- Trim and rubbing strip along the upper edge of a robot's end face; it hides the joint between wall and cover.
- x from the centre line, z above the ground.
- Wall: 2 mm steel, flat from x −325 to x 500, top edge at z 157. Its back can be reached during assembly.
- Cover: lies on the wall, top at z 160. The strip may not stand higher.
- A stop button's ring, 34 mm across, is centred at x 375, z 120. The strip must not touch it.
- It may stand out up to 25 mm.
- Scuffs from trolleys and shoes; rain and salt.
- 20 pieces a year.

Twenty lengths a year don't pay for a die, and 18 × 22 mm isn't a stock size. So the strip is milled from 20 × 25 mm bar of 6063-T6, and its long edges are rounded to 2 mm with a corner cutter. Aluminium doesn't rust where a scuff goes through the powder coat.

The height comes from its neighbours. The top is level with the cover at z 160, and the stop button's ring reaches z 137. At 22 mm high the strip ends at z 138 and leaves 1 mm.

It runs the full 825 mm of the flat wall. Both ends are cut at 30°, so the underside is about 13 mm shorter at each end.

Three M4 screws, 290 mm apart, pass through the strip from the front into nuts behind the wall. Their heads are countersunk, so nothing catches. An M4 thread, 10 mm deep in the back near the right end, takes a fourth screw from inside.

The part in CadQuery (millimetres):

```python
"""Edge strip."""

from math import radians, tan
import cadquery as cq

PITCH = {3: 0.5, 4: 0.7, 5: 0.8, 6: 1, 8: 1.25, 10: 1.5, 12: 1}  # ISO metric, coarse; M12 is a fine thread
CLEARANCE = {3: 3.4, 4: 4.5, 5: 5.5, 6: 6.6, 8: 9, 10: 11}
SUNK_HEAD = 2.24  # ISO 10642, times the thread
DRILL_POINT = 140
HEAD_TOP = 160
HEAD_X = 500
CUT_X = -325
STRIP_W, STRIP_H, STRIP_R, STRIP_SLANT = 18, 22, 2, 30
STRIP_Z, STRIP_PITCH = HEAD_TOP - STRIP_H / 2, 290
STRIP_SCREWS = [(k * STRIP_PITCH, 0) for k in (-1, 0, 1)]
STRIP_END_SCREW = (HEAD_X - 30, 0, STRIP_Z)  # from inside


def tap_drill(m):
    return round(m - PITCH[m] + 0.01, 1)


def tap(point, m, depth):
    """A blind tapped hole along -Y, drilled two pitches deeper."""
    r = tap_drill(m) / 2
    drilled = depth + 2 * PITCH[m]
    return (
        cq.Workplane("XY", origin=point)
        .polyline([
            (0, 0),
            (m / 2, 0),
            (m / 2, -depth),
            (r, -depth),
            (r, -drilled),
            (0, -drilled - r / tan(radians(DRILL_POINT / 2))),
        ])
        .close()
        .revolve(360, (0, 0, 0), (0, 1, 0))
    )


slant = STRIP_H * tan(radians(STRIP_SLANT))
outline = (
    cq.Workplane("XZ")
    .polyline([
        (CUT_X + slant, HEAD_TOP - STRIP_H),
        (HEAD_X - slant, HEAD_TOP - STRIP_H),
        (HEAD_X, HEAD_TOP),
        (CUT_X, HEAD_TOP),
    ])
    .close()
    .extrude(STRIP_W)
)

result = (
    cq.Workplane("YZ", origin=(CUT_X, -STRIP_W / 2, STRIP_Z))
    .rect(STRIP_W, STRIP_H)
    .extrude(HEAD_X - CUT_X)
    .edges("|X")
    .fillet(STRIP_R)
    .intersect(outline)
    .copyWorkplane(cq.Workplane("XZ", origin=(0, -STRIP_W, STRIP_Z)))
    .pushPoints(STRIP_SCREWS)
    .cskHole(CLEARANCE[4], SUNK_HEAD * 4, 90)
    .cut(tap(STRIP_END_SCREW, 4, 10))
)
```
